This is the hinge pin of a folding pot support on a gas burner. The support is a channel that straddles a fixed post, and it must swing stiffly for years without working loose.

- Support: 1 mm sheet, 12.4 mm over its two flanges. One flange has a 3.1 mm hole, the other 2.3 mm.
- Post: 9 mm wide, centred between the flanges, with 3.1 mm holes.
- A wave washer for M3 sits on each side of the post. Each needs a gap of 0.7 mm, which assembly must not close up.
- Load across the pin: up to 170 N, shared by the two flanges.
- It sits about 30 mm from the flames and gets wet.
- It is never taken apart.
- 12,000 a year.

Setting an ordinary rivet would squeeze the flanges together and crush the washers' gaps. So this one has a shoulder, 3 mm across and 11.4 mm long: the support's 12.4 mm width less one 1 mm sheet. It passes the first flange and the post and lands on the inside of the far flange. Only the 2.2 mm tail goes through that flange and is set over it. The gaps stay at (10.4 − 9) / 2 = 0.7 mm whatever the setting force.

Half of the 170 N goes through each end. On the tail that is 85 / 3.8 mm² = 22 MPa in shear, low enough for hot stainless.

It is cold-headed from stainless 304 wire, which suits 12,000 a year and wastes no metal. The head is 5.4 mm across, 1.8 times the wire, so it forms without splitting. The set tail ends up about 3.5 mm across.

The model, in FreeCAD:

```python
"""Support rivet."""

import FreeCAD as App
import Part
from FreeCAD import Vector

RIVET_D = 3
SUPPORT_T = 1
POST_W = 9
WAVE_GAP = 0.7
SUPPORT_TAIL_D = 2.2
SUPPORT_W = POST_W + 2 * (WAVE_GAP + SUPPORT_T)

SUPPORT_RIVET = RIVET_D, SUPPORT_W - SUPPORT_T, SUPPORT_TAIL_D, SUPPORT_T

DOWN = Vector(0, 0, -1)


def fillet_rim(solid, z, radius):
    """Round the circular edge that lies at height z."""
    rim = [e for e in solid.Edges if abs(e.CenterOfMass.z - z) < 1e-4]
    return solid.makeFillet(radius, rim)


def rivet_stem(d, shoulder):
    """The head, which stands on z = 0, and the shank down to the root of the tail."""
    head = Part.makeCylinder(0.9 * d, 0.4 * d)
    head = fillet_rim(head, 0.4 * d, d / 4)
    head = fillet_rim(head, 0, 0.2)
    shank = Part.makeCylinder(d / 2, shoulder, Vector(0, 0, 0), DOWN)
    return head.fuse(shank)


def shoulder_rivet(d, shoulder, tail, sheet):
    z = -shoulder - sheet
    neck = Part.makeCylinder(tail / 2, sheet, Vector(0, 0, -shoulder), DOWN)
    tail_head = Part.makeCylinder(0.8 * tail, 0.4 * tail, Vector(0, 0, z), DOWN)
    tail_head = fillet_rim(tail_head, z - 0.4 * tail, 0.3 * tail)
    return rivet_stem(d, shoulder).fuse(neck).fuse(tail_head).removeSplitter()


result = shoulder_rivet(*SUPPORT_RIVET)
Part.show(result)
```
